In an adjustable pipette one rod carries the thumb's push down to the pistons and the knob's turning to the volume spindle.

- Datum: the rod's lower end, which pushes on the pistons' pushrod. Heights are at rest.
- A stop collar, 4 mm high with an M2.5 bore, sits with its top at 5 mm. At the end of the stroke it takes the thumb's full 45 N.
- The spindle has a hexagonal hole, 3.6 mm across flats, from 40 to 48.5 mm, and a 4.2 mm round bore below it. The rod slides 19 mm through both.
- A return spring with a 4.6 mm bore surrounds it above the spindle.
- The knob's parts seat at 102.5 mm. They are 2.7 mm thick, with a 2 mm high M2.5 nut above. Below the seat, from 97.5 mm up, their hexagonal socket turns the rod. It is 3.62 mm across flats at its mouth and 3.52 mm at the seat. A cap closes the space at 108.2 mm.
- Dialling takes up to 60 N mm, and one digit is 36° of turn.
- 20,000 a year.

The rod has to slide in the spindle and still turn it, so it is a hexagon along its length. Stainless 303 comes as hexagon bar and cuts freely, so only the two ends are turned.

At 3.5 mm across flats it measures 4.04 mm over its corners, which passes the 4.2 mm bore and the spring. Between knob and spindle, 54 mm of it twists by 60 × 54 / (77,000 × 17.3) = 0.0024 rad, or 0.14°. That can't be noticed in a 36° digit.

Each end has an M2.5 stud 5 mm long. The collar and the knob's parts seat on the shoulders where the hexagon begins, so the thumb's push doesn't go through the threads: at the collar, 45 N on 5.7 mm² is 8 MPa. A relief, 1.9 mm across and 1 mm wide, lets the collar come fully home.

The upper stud passes the nut by 0.3 mm and stays 0.7 mm under the cap. Both ends are alike, so the 107.5 mm rod can't be fitted the wrong way round.

The model, in FreeCAD:

```python
"""Plunger rod. Hexagon bar with an M2.5 stud at each end."""

import math

import FreeCAD as App
import Part
from FreeCAD import Vector

knob_z = 292
stem_wall = 1.5
stem_hex_h = 5
rod_hex = 3.5
rod_thread = 2.5
rod_thread_len = 5
rod_relief = (1.9, 1)
spindle_z = 198
rod_z = spindle_z - rod_thread_len
rod_len = knob_z + stem_hex_h - stem_wall + rod_thread_len - rod_z


def hexagon(flats, z):
    radius = flats / 2 / math.cos(math.radians(30))
    corners = [
        Vector(radius * math.cos(math.radians(a)), radius * math.sin(math.radians(a)), z)
        for a in range(0, 360, 60)
    ]
    return Part.Face(Part.makePolygon(corners + corners[:1]))


relief_d, relief_w = rod_relief
bar = hexagon(rod_hex, rod_thread_len).extrude(Vector(0, 0, rod_len - 2 * rod_thread_len))

chamfer = 0.3
tip = Part.makeCone(rod_thread / 2 - chamfer, rod_thread / 2, chamfer)
thread = Part.makeCylinder(rod_thread / 2, rod_thread_len - relief_w - chamfer, Vector(0, 0, chamfer))
relief = Part.makeCylinder(relief_d / 2, relief_w, Vector(0, 0, rod_thread_len - relief_w))
stud = tip.multiFuse([thread, relief])
top_stud = stud.mirror(Vector(0, 0, rod_len / 2), Vector(0, 0, 1))

rod = bar.multiFuse([stud, top_stud]).removeSplitter()

result = rod
Part.show(result)
```
